This piece closes a window in an aluminium casting and carries the gearmotor that goes in through it. Datum is the pinion's axis, x along the motor.

The window is a 73 mm circle about (1.5, -8.4) with a slot running from there to x = 147.5, between y = -26.4 and 9.6. The metal round it is 7 mm thick. Inside, a round stand of 50 mm holds the gearbox; it has a 16 mm spigot 3 long, and three M5 threads on a 34 mm circle. A hand crank socket at (36, 0) must be reachable from outside, through a hole for a 12 mm plug.

The pinion is 74 mm inside and pushes with up to 390 N. It goes in 8.5 mm clear of its rack, and the plate is then slid along its seat to bring it into mesh. Its mesh must come back the same after service. Nothing may stand proud; the seat can be sunk up to 5 mm. 100 a year.

Nothing may stand proud, so it is a flat plate with every screw countersunk. I laser-cut it from 4 mm S235, enough for M5 countersinks and the 3 mm spigot. The pinion's push makes 390 x 74 = 29 N m on it, which steel takes with less flex than aluminium of that thickness.

The outline is a six-cornered shape of 209 x 95 mm that follows the window and laps its far end by 6.5 mm. Six M5 screws hold it, each at least 7 mm from the window's edge. Their cones centre the plate only roughly: an M5 screw has up to 0.24 mm of play in its thread, 0.12 mm to either side, so on them alone the pinion can come back 0.24 mm from where it was, which changes the backlash by 2 x 0.24 x tan 20° = 0.17 mm. Two 6 mm dowels, ground to m6, therefore locate the plate, in holes at (-42, -8) and (90, -38) that are reamed to H7. Their play there is at most 0.008 mm, so the pinion comes back within 0.01 mm, and the backlash within 2 x 0.01 x tan 20° = 0.007 mm. I ask the casting's designer for the same two holes under them, reamed to N7, so that they hold the dowels; the first leaves 4 mm of metal to the window. The casting's second hole is drilled and reamed through the plate's, with the first dowel in and the casting still bare: the holes are 135 mm apart, and two such distances made separately can differ by more than the dowels' play. Each plate then stays with its casting. Dowels that already stood in the casting would keep the plate from sliding into mesh, so they are driven in from outside once it is there, flush with its face. They are 6 x 16 mm with an M4 thread inside, by which they are pulled before the plate comes off, and reach 16 - 4 - 7 = 5 mm past the casting's metal.

A 16 mm hole on the axis takes the stand's spigot, with three M5 countersinks round it. The plug's 12 mm hole is at x = 36. Holes and countersinks are finished in a jig, since the dowels' holes and the spigot's fix where the pinion sits.

The part in CadQuery (millimetres):

```python
"""Arc plate. z = 0 is its outside; the plug in it covers the hand drive."""

import math
import cadquery as cq

HAND_PLUG_D = 12
DRIVE_PLATE_T = 4
DRIVE_PLATE_R = 8
STAND_PCD = 34
STAND_PILOT = (16, 3)
ARC_PLATE, ARC_PLATE_SCREWS = [(-56, 22), (-40, -58), (55, -55), (154, -42), (154, 28), (20, 37)], [(-46, 12), (-30, -48), (45, -45), (45, 25), (135, -34), (135, 19)]
ARC_PLATE_DOWELS, DOWEL_D = [(-42, -8), (90, -38)], 6  # reamed to H7; the dowels are driven in once the pinion is in mesh
CLEAR = {3: 3.4, 4: 4.5, 5: 5.5, 6: 6.6, 8: 9, 10: 11, 12: 13.5, 16: 17.5}


def polar(radius, angle):
    return radius * math.cos(math.radians(angle)), radius * math.sin(math.radians(angle))


def ring_of(diameter, count, start=0):
    return [polar(diameter / 2, start + 360 * k / count) for k in range(count)]


def sink(part, points, m):
    """Clearance holes, countersunk for ISO 10642."""
    # seen from the outside, y runs the other way
    outside = cq.Workplane(cq.Plane(origin=(0, 0, 0), xDir=(1, 0, 0), normal=(0, 0, -1)))
    return (
        part.copyWorkplane(outside)
        .pushPoints([(x, -y) for x, y in points])
        .cskHole(CLEAR[m], 2 * 1.12 * m, 90)
    )


STAND_SCREWS = ring_of(STAND_PCD, 3)
SMALL_HAND_DRIVE = 36

corners = ARC_PLATE
screws = ARC_PLATE_SCREWS

part = (
    cq.Workplane("XY")
    .polyline(corners)
    .close()
    .extrude(DRIVE_PLATE_T)
    .edges("|Z")
    .fillet(DRIVE_PLATE_R)
)
part = sink(part, screws + STAND_SCREWS, 5)
part = (
    part.faces(">Z")
    .workplane(origin=(0, 0, 0))
    .pushPoints([(0, 0)])
    .hole(STAND_PILOT[0])
    .pushPoints([(SMALL_HAND_DRIVE, 0)])
    .hole(HAND_PLUG_D)
    .pushPoints(ARC_PLATE_DOWELS)
    .hole(DOWEL_D)
)

result = part
```
